Ten of these go into every heater, 400,000 a year. Six hold the combustion chamber inside a tubular heat shield; four hold that shield inside the barrel. One design must serve both places.

Diameters, all on one axis: chamber 180 mm outside; shield 206.6 mm inside and 207.8 mm outside; barrel 234.4 mm inside. The shield, at the rear three places, and the barrel, at all four, have 5 mm holes for 4.2 mm tapping screws driven from outside. At the front three places the shield has no holes, and the chamber must slide there by about 1.4 mm as it heats.

The chamber wall reaches 600 °C; fan air flows along both gaps. Chamber, burner and shield weigh about 4 kg together, and the cold heater is wheeled over rough ground, so allow for 3 g. The four outer places lie 60 degrees either side of the bottom.

Both gaps are 13.3 mm, so a Z bracket of one height fits either. I press it in a progressive die from 1.2 mm 430 stainless, which stands the hot chamber wall and welds to it.

The foot, 14 x 14 mm, is welded to the inner tube. The top is a 14 mm wide flat inside a curved wall, so its edges touch first. That makes the height √(103.3² - 7²) - 90 = 13.06 mm. In the outer gap the same sum gives 13.09 mm, close enough for one part.

A 3.2 mm hole in the middle of the top takes the tapping screw. Where there is no screw, the flat simply slides.

At 3 g each outer stay takes about 60 N, acting 8.8 mm from the web. The stress is 60 x 8.8 / (14 x 1.2² / 6) = 157 MPa, below the steel's yield when cold.

The part in FreeCAD (millimetres):

```python
"""Chamber stay."""

from math import sqrt

import FreeCAD as App
import Part
from FreeCAD import Vector

STRIP = 1.2
PILOT = 3.2
CHAMBER_R = 90
SHIELD_R = 103.9
SHIELD_T = 0.6
STAY_W = 14

width = STAY_W
foot = 14
rise = sqrt((SHIELD_R - SHIELD_T) ** 2 - (STAY_W / 2) ** 2) - CHAMBER_R
top = 14
corner = 2

t = STRIP
knee = t - top / 2 - 4 * t


def point(y, z):
    return Vector(-width / 2, y, z)


def line(start, end):
    return Part.LineSegment(start, end).toShape()


def bend(start, centre, end):
    radius = (start - centre).Length
    middle = centre + ((start - centre) + (end - centre)).normalize() * radius
    return Part.Arc(start, middle, end).toShape()


# Side profile of the sheet, with bends of inside radius t
p = [
    point(knee - foot, 0),
    point(knee, 0),
    point(knee + 2 * t, 2 * t),
    point(knee + 2 * t, rise - 2 * t),
    point(knee + 3 * t, rise - t),
    point(top / 2, rise - t),
    point(top / 2, rise),
    point(knee + 3 * t, rise),
    point(knee + t, rise - 2 * t),
    point(knee + t, 2 * t),
    point(knee, t),
    point(knee - foot, t),
]
lower = point(knee, 2 * t)
upper = point(knee + 3 * t, rise - 2 * t)
profile = Part.Wire([
    line(p[0], p[1]),
    bend(p[1], lower, p[2]),
    line(p[2], p[3]),
    bend(p[3], upper, p[4]),
    line(p[4], p[5]),
    line(p[5], p[6]),
    line(p[6], p[7]),
    bend(p[7], upper, p[8]),
    line(p[8], p[9]),
    bend(p[9], lower, p[10]),
    line(p[10], p[11]),
    line(p[11], p[0]),
])
bracket = Part.Face(profile).extrude(Vector(width, 0, 0))

# Rounded corners at the free ends of the foot and the top
corners = []
for edge in bracket.Edges:
    y = edge.CenterOfMass.y
    at_end = abs(y - (knee - foot)) < 1e-4 or abs(y - top / 2) < 1e-4
    upright = abs(edge.Vertexes[0].Z - edge.Vertexes[-1].Z) > t / 2
    if at_end and upright:
        corners.append(edge)
bracket = bracket.makeFillet(corner, corners)

# Pilot hole in the top
bracket = bracket.cut(Part.makeCylinder(PILOT / 2, rise + t))

result = bracket
Part.show(result)
```
